Two identical U-shaped cores meet pole to pole and carry 36 to 39 kHz flux through a bearing ring. You design the one U; at two per heater we need 4,000 a year.

Datum: pole plane z 0, x from the housing's hinge end.
- One leg passes a plastic limb at x 102 mm with a 16.4 mm bore.
- The other, at x 21.5 mm, carries a former with a 21.6 × 19.6 mm hole.
- The yoke lies above z 27.6 mm in a channel 28 mm wide that ends at x 112 mm. Wire splices share the space below the lid at z 42.4 mm.
- A 5.5 mm cable enters at x 0, z 37 mm and needs room to fan out its cores.

The pair's 20 turns see up to 340 V. Much of the flux strays before it reaches the ring. Keep below 0.3 T in the wound leg. The core is potted in silicone and runs hot.

MnZn ferrite suits this frequency: it hardly conducts, so eddy losses stay low. It is pressed along the legs and fired, so the shape has no undercuts, and only the poles are ground, to close without a gap.

The wound leg fills its former at 21 × 19 mm with 4 mm corners, 385 mm². At 340 V and 36 kHz it sees √2 × 340 / (2π × 36,000 × 20 × 385 × 10⁻⁶) = 0.28 T. The limb leg is only 14 mm round. Firing can shift the leg pitch by 2%, or 1.6 mm. A core fired 2% large has thicker legs too: the limb's bore then gives 1.05 mm, the former's hole 0.1 mm and the room around the former 0.25 mm. That is 1.4 mm, so at the housing's own pitch of 80.5 mm such a core would jam by 0.2 mm. The limb leg therefore stands at x 101.6 mm, 0.4 mm off the middle of its bore, a pitch of 80.1 mm: a core 2% large then needs 1.2 mm, and one 2% small needs 2.0 mm of the 2.2 mm that its thinner legs leave.

The yoke is 25 × 11.5 mm, stouter than the limb because it carries stray flux too. That leaves 3 mm under the lid for the splices. Its hinge end is cut back at 45°, to make room for the cable. The poles have 0.5 mm chamfers against chipping.

CAD program (build123d, mm):

```python
"""Core. The wound leg and the yoke carry the stray flux too, and are stouter than the limb."""

from build123d import *

DOWN = (Align.CENTER, Align.CENTER, Align.MAX)
THROAT = 26
LIMB_X = 101.6  # 0.4 short of the bore's middle, so that a core fired 2% large or small fits
JAW_WALL = 1.6
BOND = 0.15
CORE_D, POLE_CHAMFER = 14, 0.5
COIL_LEG, COIL_LEG_R, COIL_X, YOKE_W, YOKE_H = (21, 19), 4, 21.5, 25, 11.5  # 0.22 T at full power, 0.28 T at most
YOKE_Z = THROAT + JAW_WALL + BOND


def leg_outline(margin=0, z=0):
    """The core's wound leg, grown by a margin."""
    with BuildSketch(Plane.XY.offset(z)) as outline:
        RectangleRounded(COIL_LEG[0] + 2 * margin, COIL_LEG[1] + 2 * margin, COIL_LEG_R + margin)
    return outline.sketch


stock = 0

near, far = COIL_X - COIL_LEG[0] / 2, LIMB_X + CORE_D / 2 + 1
with BuildPart() as core:
    with BuildSketch(Plane.XY.offset(YOKE_Z)), Locations(((near + far) / 2, 0)):
        RectangleRounded(far - near, YOKE_W, COIL_LEG_R)
    extrude(amount=YOKE_H)
    chamfer(core.edges().group_by(Axis.Z)[-1], 0.8)
    split(bisect_by=Plane((near, 0, YOKE_Z + 3), z_dir=(1, 0, -1)))  # room for the cable
    extrude(Pos(COIL_X, 0) * leg_outline(z=-stock), YOKE_Z + stock)
    with Locations((LIMB_X, 0, YOKE_Z)):
        Cylinder(CORE_D / 2, YOKE_Z + stock, align=DOWN)
    chamfer(core.edges().group_by(Axis.Z)[0], POLE_CHAMFER + stock)

result = core.part
```
